Slim rods keep the gripping head of a packing arm level. Each rod end swings on a bearing, and this part carries that bearing on the side of a plate.

- The plate has a 15 mm hole. It is 15 mm thick at two places and 20 mm at the third; one part must suit all.
- The bearing is 15 mm bore and 16 mm wide. It lies flush with the near face of a 20 mm thick rod.
- Rod and plate need a 3 mm running gap.
- A 5 mm sleeve follows the bearing. Discs with a hole for one central M6 screw close the joint at both ends, and must clamp the bearing's inner ring and the plate.
- Worst rod force: 2 kN, reversing every cycle, two shifts a day.
- 120 a year.

The load hangs beside the plate, so this is a short cantilever. The bearing's centre is 3 + 8 = 11 mm from the plate, which gives 22 N m at 2 kN. On a 15 mm stud with a 6 mm bore that is about 68 MPa, modest for reversing load in 42CrMo4.

It is turned in one piece. A 20 mm collar, 3 mm long, sets the running gap and gives both bearing and plate a shoulder. The spigot is 14.5 mm long, just short of the thinner plate, so the disc behind clamps the plate and not the stud's end. The journal is 20.5 mm against 21 mm of bearing and sleeve, for the same reason.

Both fitted diameters are 14.98 mm. At only 38 mm overall, one M6 thread right through serves both screws. The surface is blackened.

CAD program (CadQuery, mm):

```python
"""Rod stud."""

import cadquery as cq

LINK_T = 20
LEVER_T = 15
ROD_GAP = 3
ROD_BEARING = (15, 35, 16)
ROD_SLEEVE = 20
SLIP = 0.02

d = ROD_BEARING[0]
spigot = LEVER_T - 0.5
journal = LINK_T + 0.5
m = 6

r = (d - SLIP) / 2
collar = cq.Workplane("XY").circle(ROD_SLEEVE / 2).extrude(ROD_GAP)

result = (
    cq.Workplane("XY", origin=(0, 0, -spigot))
    .circle(r)
    .extrude(spigot + ROD_GAP + journal)
    .faces("<Z or >Z")
    .edges()
    .chamfer(0.5)
    .union(collar)
    .faces(">Z")
    .workplane()
    .hole(m)
)
```
